Top cover of a radio-controlled mower, closing off its electronics. Outdoors, sun and rain. 6,000 a year.

Datum: ground under the rear axle; x left, y rear, z up, in mm.
- Rim: 2 mm above a plane at z 168.5, falling 3° forward; a foam seal fills the gap.
- Cover the tub (x ±162, y −118 to 42), cable holes at (±116, −195) and (0, −303), and guide heads at (±40, −162), z 204.
- 4.2 mm tapping screws rise from seats at (±80, −332, 158), (±135, −153, 194), (±52, 17, 176).
- Snap under two catches: barbs of radius 39.3 about (±178, −212), 40° wide, centred 27° back from sideways, undersides at z 164.5.
- Rear slope: 34° down from y −80, z 261.5. Two battery docks at x ±54: from each dock's middle, 10 mm grommets at x −24, −10, 4, 21 down; 3.5 mm screws at x ±30.3, 33 and 84 down. 16 mm stop button at x −125, 92 down.
- 150 N hand load on the ridge.

The cover stands in the sun and carries a hand load, so I mould it in ASA with a 2.5 mm wall. A low hood covers the cable holes in front, and a hump rises over the guide heads to a ridge rounded at 12 mm. Behind the ridge lies the flat slope for the docks.

Bosses for the six screws hang from the inside and draw out with the core. At each rear corner of the hood a loop about 2.3 mm thick springs over the catch by a little under 1 mm. Its window starts at z 164.5, so the seal's push holds the loop up against the barb. The windows need two side slides.

The holes in the slope lie 34° off the mould's opening direction. I drill them in a jig afterwards, which saves another set of slides. The ridge still needs a load test at 150 N.

CAD program (CadQuery, mm):

```python
"""Cover."""

import math
import cadquery as cq

SIDES = (1, -1)
FINE_DRAFT = 0.6
BORE_DRAFT = 0.5
RAKE = 3
SEAM_Z = 168.5
SEAL_GAP = 2
COVER_WALL = 2.5
HOOD_CORNER = 35
HOOD_PLAN = (-365, 72, 213, -212, -177, 178)
HOOD_TOP_PLAN = (-328, 54, 199, -219, -208, 176)
HOOD_FULL = 0.66
HOOD_TOP = (-300, 188, 15.5)  # y, z and slope of the hood's flat
BADGE, BADGE_Y, BADGE_DEPTH = (58, 22, 8), -310, 0.6
HUMP_TOP = (-213, 211.5, 25.3)
HUMP_HALF, HUMP_FLAT, HUMP_FRONT = 162.5, 70, -260
BLEND_Y, BLEND_R = -165, 500  # ahead of this the hump's top sweeps into the hood's
SLOPE_Y, SLOPE_Z, SLOPE = -80, 261.5, 34
RIDGE_R = 12
COVER_REAR = 42.5
KEEPER_R, KEEPER_T, KEEPER_TOP = 38.5, 2.2, 175
KEEPER_MID, KEEPER_SPAN, KEEPER_END = 27, 66, 9
WINDOW_Z = (164.5, 171.5)
HOOD_POSTS = [(s * x, y, z) for x, y, z in ((80, -332, 158), (135, -153, 194)) for s in SIDES]
STOP_AT, STOP_HOLE = (-125, 92), 16.5  # the stop button, on the rear slope
REAR_POSTS = [(s * 52, 17, 176) for s in SIDES]
PACK_X = 54
DOCK_SCREWS = [(s * 30.3, v) for v in (33, 84) for s in SIDES]
DOCK_HOLE_D, TAB_GROMMET = 4, 10
BLADE_X = (-14, 0, 14)
CONTACT_V = 21
CONTACT_ARM = 5
CONTACT_X = [u - CONTACT_ARM for u in BLADE_X]


def tan(degrees):
    return math.tan(math.radians(degrees))


def polar(r, degrees):
    return r * math.cos(math.radians(degrees)), r * math.sin(math.radians(degrees))


def seam_z(y):
    return SEAM_Z + y * tan(RAKE)


def height_on(line, y):
    return line[1] + (y - line[0]) * tan(line[2])


def seam(lift=0):
    return cq.Plane((0, 0, SEAM_Z + lift), (1, 0, 0), (0, *polar(1, 90 + RAKE)))


def slope(x=0, lift=0):
    ny, nz = polar(1, 90 - SLOPE)
    return cq.Plane((x, SLOPE_Y + lift * ny, SLOPE_Z + lift * nz), (1, 0, 0), (0, ny, nz))


def above(plane):
    """A block that fills the space on the plane's upper side."""
    return cq.Workplane(plane).rect(1000, 1000).extrude(500)


def posts_at(places, d, height, draft):
    """Drafted bosses or cored holes, d across at the root."""
    post = cq.Solid.makeCone(d / 2, d / 2 - height * tan(draft), height)
    return cq.Workplane("XY").pushPoints(places).eachpoint(lambda loc: post.moved(loc))


def inset(plan, by):
    front, flat, half, widest, rear, rear_flat = plan
    return front + by, flat, half - by, widest, rear - by, rear_flat


def outline(plan, height, full=0.552):
    """A plan as a closed wire, lifted to height(y); full = 0.552 gives elliptic corners."""
    front, flat, half, widest, rear, rear_flat = plan
    at = lambda x, y: cq.Vector(x, y, height(y))
    corner = lambda a, c, b, k: cq.Edge.makeBezier([a, a + (c - a) * k, b + (c - b) * k, b])
    return cq.Wire.assembleEdges([
        cq.Edge.makeLine(at(-flat, front), at(flat, front)),
        corner(at(flat, front), at(half, front), at(half, widest), full),
        corner(at(half, widest), at(half, rear), at(rear_flat, rear), 0.552),
        cq.Edge.makeLine(at(rear_flat, rear), at(-rear_flat, rear)),
        corner(at(-rear_flat, rear), at(-half, rear), at(-half, widest), 0.552),
        corner(at(-half, widest), at(-half, front), at(-flat, front), full)])


def sector(z, r0, r1, span):
    """The outline of a piece of a ring at height z, symmetric about +x."""
    a, b = -span / 2, span / 2
    return (
        cq.Workplane("XY", origin=(0, 0, z))
        .moveTo(*polar(r1, a))
        .threePointArc((r1, 0), polar(r1, b))
        .lineTo(*polar(r0, b))
        .threePointArc((r0, 0), polar(r0, a))
        .close()
    )


def hood_body(wall):
    sections = []
    for angle in range(0, 89, 11):
        across, up = polar(1, angle)
        plan = [top + (base - top) * across for base, top in zip(inset(HOOD_PLAN, wall), HOOD_TOP_PLAN)]
        foot = lambda y: seam_z(y) - 2 - wall / 4
        crown = lambda y: height_on(HOOD_TOP, y) - wall * math.hypot(1, tan(HOOD_TOP[2]))
        sections.append(outline(plan, lambda y: foot(y) + (crown(y) - foot(y)) * up, HOOD_FULL))
    return cq.Workplane(obj=cq.Solid.makeLoft(sections))


def hump_body(wall):
    arches = []
    for step in range(0, 351, 35):
        y = HUMP_FRONT + 2 * wall + step
        foot, half = seam_z(y) - 5, HUMP_HALF - wall
        top = height_on(HUMP_TOP, y) + max(0, BLEND_Y - y) ** 2 / (2 * BLEND_R) - wall * math.hypot(1, tan(HUMP_TOP[2]))
        at = lambda x, z: cq.Vector(x, y, z)
        shoulder = lambda x, start: cq.Edge.makeEllipse(
            half - HUMP_FLAT, top - foot, pnt=at(x, foot), dir=cq.Vector(0, -1, 0), xdir=cq.Vector(1, 0, 0),
            angle1=start, angle2=start + 90)
        arches.append(cq.Wire.assembleEdges([
            shoulder(HUMP_FLAT, 0),
            cq.Edge.makeLine(at(HUMP_FLAT, top), at(-HUMP_FLAT, top)),
            shoulder(-HUMP_FLAT, 90),
            cq.Edge.makeLine(at(-half, foot), at(half, foot))]))
    rear = cq.Plane((0, COVER_REAR - wall, seam_z(COVER_REAR)), (1, 0, 0), (0, *polar(1, 3)))
    return (
        cq.Workplane(obj=cq.Solid.makeLoft(arches))
        .cut(above(slope(0, -wall)))
        .faces(cq.selectors.DirectionMinMaxSelector(slope().zDir, True))
        .edges("not <Z")
        .fillet(RIDGE_R - wall)
        .cut(above(rear))
    )


def keeper(side):
    """The loop at the hood's rear corner."""
    base = seam_z(HOOD_PLAN[3]) - 3
    height = KEEPER_TOP - base
    loop = sector(
        base, HOOD_CORNER - 2.2, KEEPER_R + KEEPER_T + 0.2, KEEPER_SPAN + 2 * KEEPER_END
    ).extrude(height, taper=FINE_DRAFT)
    foot = sector(base, HOOD_CORNER - 6, KEEPER_R - 0.1, KEEPER_SPAN).val()
    head = foot.offset2D(height * tan(FINE_DRAFT), "intersection")[0].translate(cq.Vector(0, 0, height))
    slot = cq.Workplane(obj=cq.Solid.makeLoft([foot, head]))
    return (
        loop.cut(slot)
        .rotate((0, 0, 0), (0, 0, 1), 90 - side * (90 - KEEPER_MID))
        .translate((side * HOOD_PLAN[5], HOOD_PLAN[3], 0))
    )


def keeper_window(side):
    """The window through the loop, drawn out sideways."""
    ends = [polar(KEEPER_R, KEEPER_MID + s * (KEEPER_SPAN / 2 - 4))[1] + HOOD_PLAN[3] for s in (-1, 1)]
    core = (
        cq.Workplane("XY", origin=(side * HOOD_PLAN[5], HOOD_PLAN[3], WINDOW_Z[0]))
        .circle(KEEPER_R - 0.8)
        .extrude(10, both=True)
    )
    return (
        cq.Workplane("XY", origin=(side * (HOOD_PLAN[5] + 40), sum(ends) / 2, WINDOW_Z[0]))
        .box(80, ends[1] - ends[0], WINDOW_Z[1] - WINDOW_Z[0], centered=(True, True, False))
        .cut(core)
    )


def slope_holes():
    """The holes square to the slope: the grommets of the contacts' tabs, the docks' screws, the stop button."""
    reach = COVER_WALL + 0.5
    holes = cq.Workplane(slope()).pushPoints([STOP_AT]).circle(STOP_HOLE / 2).extrude(reach, both=True)
    tabs = [(u - CONTACT_ARM, CONTACT_V) for u in CONTACT_X]
    for s in SIDES:
        for points, d in ((tabs, TAB_GROMMET), (DOCK_SCREWS, DOCK_HOLE_D)):
            holes = holes.union(
                cq.Workplane(slope(s * PACK_X)).pushPoints(points).circle(d / 2).extrude(reach, both=True)
            )
    return holes


cover = hood_body(0).union(hump_body(0))
for s in SIDES:
    cover = cover.union(keeper(s)).cut(keeper_window(s))
cover = cover.cut(hood_body(COVER_WALL)).cut(hump_body(COVER_WALL))
cover = cover.intersect(above(seam(SEAL_GAP)))

# Screw bosses
for posts, body in ((HOOD_POSTS[:2], hood_body), (HOOD_POSTS[2:] + REAR_POSTS, hump_body)):
    bosses = (
        posts_at(posts, 8.2, 30, -BORE_DRAFT)
        .cut(posts_at(posts, 3.5, 30, BORE_DRAFT))
        .intersect(body(COVER_WALL / 2))
    )
    cover = cover.union(bosses)

cover = cover.cut(slope_holes())


# Sunk field for the maker's badge
def badge_outline(grow):
    width, height, r = BADGE
    return cq.Sketch().rect(width + 2 * grow, height + 2 * grow).vertices().fillet(r + grow)


badge = (
    cq.Workplane(cq.Plane((0, BADGE_Y, height_on(HOOD_TOP, BADGE_Y)), (1, 0, 0), (0, *polar(1, 90 + HOOD_TOP[2]))))
    .workplane(offset=-BADGE_DEPTH)
    .placeSketch(badge_outline(0), badge_outline(tan(30)).moved(cq.Location(cq.Vector(0, 0, 1))))
    .loft()
)
cover = cover.cut(badge)

result = cover
```
